- Seals a motor's power receptacle to the front of its cast terminal box.
- Datum: the receptacle's axis.
- Receptacle flange: 49 mm square, corners 3 mm, with four M3 screws on a 39.7 mm square. Its insert, 31 mm round, passes through the joint.
- The box's mouth is 48.7 mm square at its face, with a 37 mm square throat with 5 mm corners.
- The flange has no metal stop: the screws alone set how far the joint closes, and about 0.8 mm is allowed for.
- Oil, coolant and water jets, IP65; up to about 100 °C.
- 2,000 a year.

Both faces are flat and the outline is simple, so a nitrile sheet cut on a steel-rule die makes a cheap seal that stands oil. It is 1 mm thick and is pressed to 0.8 mm, a fifth of its height. Since nothing stops the flange, the screws need a set torque.

The outline follows the flange. The hole is round, 32 mm, which leaves 0.5 mm round the insert, so the insert centres the gasket while the screws are started. The rubber that spans the throat isn't squeezed; the seal is the 5.8 mm rim outside it.

The screws get 3.4 mm holes. Between each hole and the throat's rounded corner 2.3 mm of squeezed rubber remains, the narrowest part of the seal.

CAD program (build123d, mm):

```python
"""Power gasket."""

from build123d import *

CLEAR = {2.5: 2.9, 3: 3.4, 4: 4.5, 5: 5.5, 6: 6.6}  # ISO 273 medium clearance holes
GASKET_T = 1
MOUTH_W = 49
MOUTH_R = 3
POWER_SCREWS = 39.7
INSERT_D = 31
CUT = Mode.SUBTRACT


def corners_of(width, length):
    return [(sx * width / 2, sy * length / 2) for sx, sy in ((1, 1), (-1, 1), (-1, -1), (1, -1))]


def outline(corners, plane=Plane.XY):
    """A flat face through corners (u, v), or (u, v, radius) where they are rounded."""
    with BuildSketch(plane) as flat:
        with BuildLine():
            Polyline(*[c[:2] for c in corners], close=True)
        make_face()
        for u, v, radius in (c for c in corners if len(c) == 3):
            fillet(flat.vertices().sort_by_distance((u, v, 0))[0], radius)
    return flat.sketch


def rounded(width, length, radius):
    return outline([(x, y, radius) for x, y in corners_of(width, length)])


def disc(diameter):
    with BuildSketch() as flat:
        Circle(diameter / 2)
    return flat.sketch


POWER_HOLES = corners_of(POWER_SCREWS, POWER_SCREWS)
outside = rounded(MOUTH_W, MOUTH_W, MOUTH_R)
opening = disc(INSERT_D + 1)
holes = POWER_HOLES

with BuildPart() as flat:
    with BuildSketch():
        add(outside)
        add(opening, mode=CUT)
        if holes:
            with Locations(holes):
                Circle(CLEAR[3] / 2, mode=CUT)
    extrude(amount=GASKET_T, dir=(0, 0, 1))

result = flat.part
```
